- Thumb lever on the front of a chain hoist; pressing it sideways lifts the load pawl so that the slack chain runs free.
- Sits on the end of an 11.9 mm shaft. Datum: the shaft's axis and its end face; X to the right, Z up.
- The shaft has a 3 mm cross hole, along X, 5.25 mm from its end.
- The housing's boss, 21 mm across, starts 11 mm behind the shaft's end.
- The housing's side wall stands at x=-18.5; the thumb presses towards it, and the lever must turn 9° without touching.
- A spring resists with about 0.3 N m. Under load the pawl is locked, and the lever must stand a 100 N shove.
- Worked outdoors, sometimes with gloves.
- 3,000 a year.

A gloved thumb needs a broad pad, and the shaft needs a solid boss. Zinc die casting gives both in one piece with little machining: the bore is reamed to 12 mm and the pin's hole drilled across.

The boss is 21 mm across, like the housing's, and 10.5 mm long, which leaves 0.5 mm to the housing. Its 4.5 mm wall is thin enough to cast soundly.

The paddle is 4 mm thick and 20 mm wide along the shaft, and overhangs the shaft's end so that the thumb finds it. It leans towards the wall and ends 24.6 mm from the axis. After 9° it still clears the wall by 2 mm. At that reach the spring asks for only about 12 N.

A 100 N shove at the tip bends the paddle's root, 14 mm away, to about 50 MPa over the boss's length. A 3 mm web behind the paddle stiffens it further. Drafts are 1° or more, and the paddle's front edge is rounded.

The part in CadQuery (millimetres):

```python
"""Free chain lever. The origin is on the shaft's axis, 5 mm in front of the shaft's end face; X to the right, Y to the back, Z up."""

import math

import cadquery as cq

PAWL_SHAFT_D = 12
PAWL_BOSS_D = 21
PAWL_BOSS_Y = 16
PAWL_SHAFT_Y = (5, 66.5)
LEVER_T, PADDLE, PADDLE_T, PADDLE_H = 10.5, ((-4.5, 7), (-11.5, 19.5)), 4, 20
PIN_D, PAWL_PIN_Y = 3, PAWL_SHAFT_Y[0] + LEVER_T / 2


def across(y):
    """The sketch plane at depth y, seen from the front: a positive extrusion comes forward."""
    return cq.Workplane("XZ", origin=(0, y, 0))


def lever_casting():
    back, (root, tip) = PAWL_SHAFT_Y[0] + LEVER_T, PADDLE
    dx, dz = tip[0] - root[0], tip[1] - root[1]

    boss = across(back).circle(PAWL_BOSS_D / 2).extrude(LEVER_T, taper=1)
    web = (
        across(back)
        .polyline([(tip[0] - 1.8, tip[1]), (-10, -1), root, tip])
        .close()
        .extrude(3, taper=1)
    )
    paddle = (
        across(back)
        .center((root[0] + tip[0]) / 2, (root[1] + tip[1]) / 2)
        .slot2D(math.hypot(dx, dz) + PADDLE_T, PADDLE_T, math.degrees(math.atan2(dz, dx)))
        .extrude(PADDLE_H, taper=1)
        .faces("<Y")
        .edges()
        .fillet(1)
    )
    return boss.union(web).union(paddle)


bore = across(PAWL_BOSS_Y).circle(PAWL_SHAFT_D / 2).extrude(PAWL_BOSS_Y - PAWL_SHAFT_Y[0])
cross_hole = (
    cq.Workplane("YZ").center(PAWL_PIN_Y, 0).circle(PIN_D / 2).extrude(15, both=True)
)

result = lever_casting().cut(bore).cut(cross_hole)
```
